- One of two legs that reach forward under a lifter's deck, each to a swivel castor. 1,200 a year.
- Datum: the front face of an upright steel post, 50 mm wide, from 80 to 190 mm above the ground. The leg starts there.
- The castor turns about an upright axis 490 mm ahead. It hangs from a steel tongue 50 mm wide and 10 mm thick, top face at 116.5 mm, whose shank, 42 mm wide, runs from 441 back to 395 mm. Under the tongue, a welded 2.5 mm steel plate closes the leg's front end.
- Below 92 mm height the castor's fork sweeps a radius of 47 mm.
- The deck's underside comes down to 134 mm. Keep 50 mm above the ground.
- Worst load: 1,150 N upwards, 518 mm ahead of the post.
- Indoor floors, with knocks from racks and door sills.

The root carries 1,150 N × 518 mm = 596 Nm, with little height to do it in. Rectangular tube laid flat gives the strength: S355, 40 high, 50 wide, 3 mm wall, from 80 to 120 mm above the ground. That leaves 14 mm under the deck. Its section modulus of about 5,800 mm³ brings 103 MPa.

The inside is 44 mm wide, so the 42 mm shank slides in and can be welded to both walls. Its top lies 0.5 mm under the tube's upper wall.

The front end is sawn at 45°, 440 mm long on top and 400 mm below. The long top reaches the tongue; the slant keeps clear of the castor. A square end at 440 mm would leave only 3 mm to the turning fork.

Two saw cuts make the piece. Both ends disappear in welds, and powder coating follows.

CAD program (CadQuery, mm):

```python
"""Leg, drawn standing on its rear end: z runs forward from the post's front face, and x runs up from the tube's middle line, 100 mm above the ground."""

from math import radians, tan
import cadquery as cq

LEG_TUBE = (40, 50, 3)
LEG_LENGTH = 420
NOSE_ANGLE = 45
section = LEG_TUBE
length = LEG_LENGTH
start = 0
end = NOSE_ANGLE

w, h, wall = section
outer = (
    cq.Workplane("XY", origin=(0, 0, -w))
    .rect(w, h)
    .extrude(length + 2 * w)
    .edges("|Z")
    .fillet(wall + 2)
)
bore = (
    cq.Workplane("XY", origin=(0, 0, -w))
    .rect(w - 2 * wall, h - 2 * wall)
    .extrude(length + 2 * w)
    .edges("|Z")
    .fillet(2)
)
tube = outer.cut(bore)

# side profile between the two end cuts
rise_start = w * tan(radians(start))
rise_end = w * tan(radians(end))
profile = (
    cq.Workplane("XZ")
    .polyline([
        (-w, -rise_start),
        (w, rise_start),
        (w, length + rise_end),
        (-w, length - rise_end),
    ])
    .close()
    .extrude(h, both=True)
)

result = tube.intersect(profile)
```
